- Holds a drone's guard rail to a landing leg. The rail keeps hanging 25 kg canisters from swinging into the legs.
- Datum: the leg's axis at the rail's height.
- Leg: 30 mm round tube.
- Rail: 20 mm round tube, square to the leg, its axis 55 mm inboard of the leg's.
- Both tubes have 2 mm walls and no holes here. The height on the leg is set at assembly, and the rail is slid in from its end.
- A swinging canister can push the rail toward the leg with 490 N.
- Outdoors, wet, with knocks.
- Make 240 a year.

Neither tube may be drilled, and the height is adjusted on the spot, so the piece must grip both by friction. I mill it from 6061 bar as one arm with two slit bores at right angles.

The leg's bore is 30.1 mm, in a ring with a 4 mm wall. Its slit opens outward, away from the canisters, and an M5 screw 8 mm beyond the bore draws it shut. The rail's 20.1 mm bore lies 55 mm inboard with its own slit and M5 screw, so each tube can be set without loosening the other. Both screws thread into the far jaw, which saves loose nuts.

The arm is 24 mm wide and 28 mm high. That leaves 3.95 mm above and below the rail. Even if those two strips alone took the 490 N, they would see under 3 MPa; grip length sets the size, not strength.

The part in FreeCAD (millimetres):

```python
"""Guard clamp."""

import math

import FreeCAD as App
import Part
from FreeCAD import Vector

LEAD_IN = 0.5  # chamfer of bores and shaft ends
CLAMP_PLAY = 0.1  # a clamp's bore over its tube, before it is drawn shut
SLIT = 2
CLEAR = {3: 3.4, 4: 4.5, 5: 5.5, 6: 6.6, 8: 9}  # clearance holes by thread
LEG_D = 30
GUARD_D = 20
GUARD_INSET = 55
TEE_WALL = 4
TEE_FILLET = 7
CLAMP_W, CLAMP_H, CLAMP_LUG, CLAMP_SCREW = 24, 28, 15, 8  # lug and screw: beyond the bore
CORNER_R = 3


def bore(d, depth):
    """The room of a through bore that goes down from z = 0, with its lead-ins."""
    r = d / 2
    points = [
        (0, -depth),
        (r + LEAD_IN, -depth),
        (r, -depth + LEAD_IN),
        (r, -LEAD_IN),
        (r + LEAD_IN, 0),
        (0, 0),
        (0, -depth),
    ]
    section = Part.Face(Part.makePolygon([Vector(x, 0, z) for x, z in points]))
    return section.revolve(Vector(0, 0, 0), Vector(0, 0, 1), 360)


def leg_clamp_outline(inward):
    """A ring on the leg with a slit lug outside and an arm that reaches inward."""
    r = LEG_D / 2 + TEE_WALL
    w = CLAMP_W / 2
    # centre of the fillet between ring and straight side
    fx = w + TEE_FILLET
    fy = math.sqrt((r + TEE_FILLET) ** 2 - fx ** 2)
    a = math.atan2(fy, fx)
    c = CORNER_R * (1 - math.sqrt(0.5))

    edges = []
    for sy, length in ((1, LEG_D / 2 + CLAMP_LUG), (-1, inward)):
        for sx in (1, -1):
            def p(x, y):
                return Vector(sx * x, sy * y, 0)

            side_end = p(w, fy)
            ring_end = p(r * math.cos(a), r * math.sin(a))
            fillet_mid = p(fx - TEE_FILLET * math.cos(a / 2), fy - TEE_FILLET * math.sin(a / 2))
            ring_mid = p(r * math.cos(a / 2), r * math.sin(a / 2))
            edges += [
                Part.LineSegment(p(0, length), p(w - CORNER_R, length)).toShape(),
                Part.Arc(p(w - CORNER_R, length), p(w - c, length - c), p(w, length - CORNER_R)).toShape(),
                Part.LineSegment(p(w, length - CORNER_R), side_end).toShape(),
                Part.Arc(side_end, fillet_mid, ring_end).toShape(),
                Part.Arc(ring_end, ring_mid, p(r, 0)).toShape(),
            ]
    return Part.Face(Part.Wire(Part.sortEdges(edges)[0]))


def pinch(m):
    """The room of a slit along +y from a bore on z, with its screw along x: clear in the near jaw, tapped in the far one."""
    y = LEG_D / 2 + CLAMP_SCREW
    slit = Part.makeBox(SLIT, 2 * LEG_D, 4 * CLAMP_H, Vector(-SLIT / 2, 0, -2 * CLAMP_H))
    tapped = Part.makeCylinder(m / 2, 2 * CLAMP_H, Vector(-CLAMP_H, y, 0), Vector(1, 0, 0))
    clear = Part.makeCylinder(CLEAR[m] / 2, CLAMP_H, Vector(0, y, 0), Vector(1, 0, 0))
    return slit.multiFuse([tapped, clear])


GUARD_CLAMP_ARM, GUARD_SCREW_Y = GUARD_INSET + GUARD_D / 2 + CLAMP_LUG, GUARD_INSET + GUARD_D / 2 + CLAMP_SCREW

clamp = leg_clamp_outline(GUARD_CLAMP_ARM).extrude(Vector(0, 0, CLAMP_H))
clamp.translate(Vector(0, 0, -CLAMP_H / 2))
clamp = clamp.removeSplitter()

leg_bore = bore(LEG_D + CLAMP_PLAY, CLAMP_H)
leg_bore.translate(Vector(0, 0, CLAMP_H / 2))
clamp = clamp.cut(leg_bore)
clamp = clamp.cut(pinch(5))

guard_bore = bore(GUARD_D + CLAMP_PLAY, CLAMP_W)
guard_bore.Placement = App.Placement(
    Vector(CLAMP_W / 2, -GUARD_INSET, 0), App.Rotation(Vector(0, 0, 1), Vector(1, 0, 0))
)
clamp = clamp.cut(guard_bore)
clamp = clamp.cut(Part.makeBox(2 * CLAMP_W, GUARD_INSET, SLIT, Vector(-CLAMP_W, -2 * GUARD_INSET, -SLIT / 2)))

clamp = clamp.cut(Part.makeCylinder(5 / 2, 2 * CLAMP_H, Vector(0, -GUARD_SCREW_Y, -CLAMP_H)))
clamp = clamp.cut(Part.makeCylinder(CLEAR[5] / 2, CLAMP_H, Vector(0, -GUARD_SCREW_Y, 0)))

result = clamp.removeSplitter()
Part.show(result)
```
